Cables and an air tube must cross above a robot's elbow motor and come down on to the forearm. This part holds them up on the forearm's side.

- Datum: the forearm's flat top, 100 mm wide, and the elbow's upright axis.
- The motor's cap reaches 430 mm above the forearm.
- The elbow housing is a drum of 130 mm radius, which turns ±135° against the forearm.
- For zeroing, a 6 mm pin must pass through this part into a hole in the drum, 85 mm above the forearm.
- A stop dog and a 42 mm high stay are welded against its foot.
- Load: 50 N at the top, towards or away from the axis, as the leads swing.
- 40 a year.

At 465 mm tall, the post reaches 35 mm above the motor's cap, so the leads can arch over it.

It is a flat strip of S235, 36 x 10 mm, laser-cut and welded upright on the forearm. A tube would be stiffer, but a strip takes cable ties straight through it and shows both faces to the welder.

There are seven 6 mm holes at 60 mm pitch, and the upper six take the ties. The row is set out from the top so that the lowest falls at 85 mm, where it guides the zeroing pin. No second feature is needed for that, but this hole must stay free of ties, which would block the pin, and the leads are pushed aside there.

A 50 N pull at the top bends the strip most at this lowest hole: 50 x 380 = 19 N m on a net section of 30 x 10 mm, or 38 MPa.

The upper corners are rounded to 5 mm and the long edges and holes broken by 0.5 mm, since leads rub there.

CAD program (OpenSCAD, mm):

```openscad
// Elbow post, drawn lying flat: y runs up from its foot on the forearm's top,
// and z = 0 is the face toward the elbow, 159 from the elbow's axis.

$fn = 96;

edge_break = 0.5;  // at 45 degrees, on the cut edges that a hand or a lead meets
post_w = 36;
post_t = 10;
tie_hole = 6;
height = 465;
corner_r = 5;
tie_pitch = 60;
eps = 0.01;

// The post's outline, drawn in at the sides and the top but not at the foot.
module outline(inset = 0) {
    hull() {
        for (side = [-1, 1])
            translate([side * (post_w / 2 - corner_r), height - corner_r])
                circle(r = corner_r - inset);
        translate([-post_w / 2 + inset, 0])
            square([post_w - 2 * inset, 1]);
    }
}

// A plate with its edges broken in both faces, except along the foot.
module plate() {
    hull() {
        translate([0, 0, edge_break])
            linear_extrude(height = post_t - 2 * edge_break)
                outline();
        linear_extrude(height = post_t)
            outline(edge_break);
    }
}

// A through hole with both of its rims broken.
module hole(d) {
    r = d / 2;
    rim = r + edge_break + eps;
    rotate_extrude()
        polygon([
            [0, -eps],
            [rim, -eps],
            [r, edge_break],
            [r, post_t - edge_break],
            [rim, post_t + eps],
            [0, post_t + eps]
        ]);
}

module cable_post() {
    difference() {
        plate();
        for (y = [height - 20 : -tie_pitch : 41])
            translate([0, y, 0])
                hole(tie_hole);
    }
}

cable_post();
```
